Carries a cable pulley's turn into a bicycle gear hub, past a fixed bearing cone. 50,000 a year.

Heights from the cone's inner face, outward positive. The part turns on a 16 mm axle. The cone is 7.6 mm thick, with two opposite arc windows from radius 7.0 to 9.5, round-ended and each 126 degrees long near the outer edge; their ends must stop the travel at 91 degrees. Outside, a keyed plate at +9 to +11 takes the pulley, and a fixed flange stands at +12.4.

Inside, two curved bands end at −14.8, with opposite gaps of 59.5 degrees between them. The part must push the bands back at once, but forward only after 24.5 degrees of free play, since the first spring draws them that way. Two springs, of 1.8 and 1.6 mm wire and about 20.5 mm inner diameter, hook on it at −13.4 and −11.6, with up to 0.8 and 0.5 N m. The second spring's far hook goes into the axle just inside the cone and must stay free; if that spring is fitted slack, it must keep the cone off its seat, so that the mistake shows.

The windows leave room for a thin curved wall only, so the part is one blank of 1.2 mm spring steel, curled to an inner radius of 8.1 mm and hardened.

Two legs run out through the windows to +12.2 mm, just short of the flange. Each spans 35 degrees: 126 − 91. The same 35 degree width carries on below the body as two dogs, 2 mm long, which leaves 59.5 − 35 = 24.5 degrees of play between the bands.

The body between is 12 mm long. Its ends do not meet: a 19 degree seam, 2.7 mm wide at the bore, takes both springs' hooks, so no slot has to be pierced.

On one side the body stops at −2.6 mm, leaving the far hook its way into the axle. On the other it rises to −1 mm as a fence. The far hook of a spring fitted slack lands on it, and 1.6 mm wire does not fit the 1 mm left under the cone, so the cone stays off its seat and the mistake shows. The legs' roots are rounded to 0.8 mm.

CAD program (FreeCAD, mm):

```python
"""Shift sleeve. Its legs reach through the cone to the keyed plate. Its dogs lie between the two curved bands, and both springs are hooked in its seam.

Here z starts at the hub's middle, and the cone's inner face is at z = 44.
"""

from math import cos, radians, sin

import FreeCAD as App
import Part
from FreeCAD import Vector

AXLE_R = 8
RUN, END_PLAY = 0.1, 0.2  # a side, and along the axis
COMB_R = AXLE_R + RUN
COMB_T = 1.2
LEG_BACK, LEG_FRONT, SEAM = 117.5, 152.5, 19  # angles; the sleeve's dogs are its legs' other ends
BAND_Z = 29.2
DOG_L = 2
SLEEVE_L = 12
FENCE_Z = 43
LEG_FILLET = 0.8
SHIFT_PLATE_Z = 53
SHIFT_PLATE_T = 2
LIP_GAP = 1.4


def polar(r, angle, z):
    return Vector(r * cos(radians(angle)), r * sin(radians(angle)), z)


SPACER_Z = SHIFT_PLATE_Z - LIP_GAP


def sector(z, inner, outer, start, end):
    middle = (start + end) / 2
    a, b, c = (polar(inner, angle, z) for angle in (start, middle, end))
    d, e, f = (polar(outer, angle, z) for angle in (end, middle, start))
    return Part.Face(Part.Wire([
        Part.Arc(a, b, c).toShape(),
        Part.LineSegment(c, d).toShape(),
        Part.Arc(d, e, f).toShape(),
        Part.LineSegment(f, a).toShape(),
    ]))


SPACER_NECK_L = SHIFT_PLATE_T + 2 * LIP_GAP
SLEEVE_Z = BAND_Z + END_PLAY
LEG_Z = SPACER_Z + SPACER_NECK_L - END_PLAY

sleeve = sector(
    SLEEVE_Z - DOG_L, COMB_R, COMB_R + COMB_T, LEG_FRONT + SEAM - 360, LEG_FRONT
).extrude(Vector(0, 0, LEG_Z - SLEEVE_Z + DOG_L))
for turn, top in ((0, SLEEVE_Z + SLEEVE_L), (180, FENCE_Z)):  # a slack return spring would land on the fence, and keep the cone off its seat
    for z, reach in ((SLEEVE_Z, -DOG_L), (top, LEG_Z)):
        sleeve = sleeve.cut(
            sector(z, COMB_R - 1, COMB_R + 2, LEG_FRONT + turn, LEG_BACK + 180 + turn).extrude(Vector(0, 0, reach))
        )
sleeve = sleeve.removeSplitter()

# the legs' roots; the seam leaves none at the front of the first leg
roots = []
for angle, z in (
    (LEG_BACK + 180, SLEEVE_Z + SLEEVE_L),
    (LEG_FRONT + 180, FENCE_Z),
    (LEG_BACK, FENCE_Z),
):
    root = polar(COMB_R + COMB_T / 2, angle, z)
    roots.append(min(sleeve.Edges, key=lambda edge: edge.CenterOfMass.distanceToPoint(root)))
sleeve = sleeve.makeFillet(LEG_FILLET, roots)

result = sleeve
Part.show(result)
```
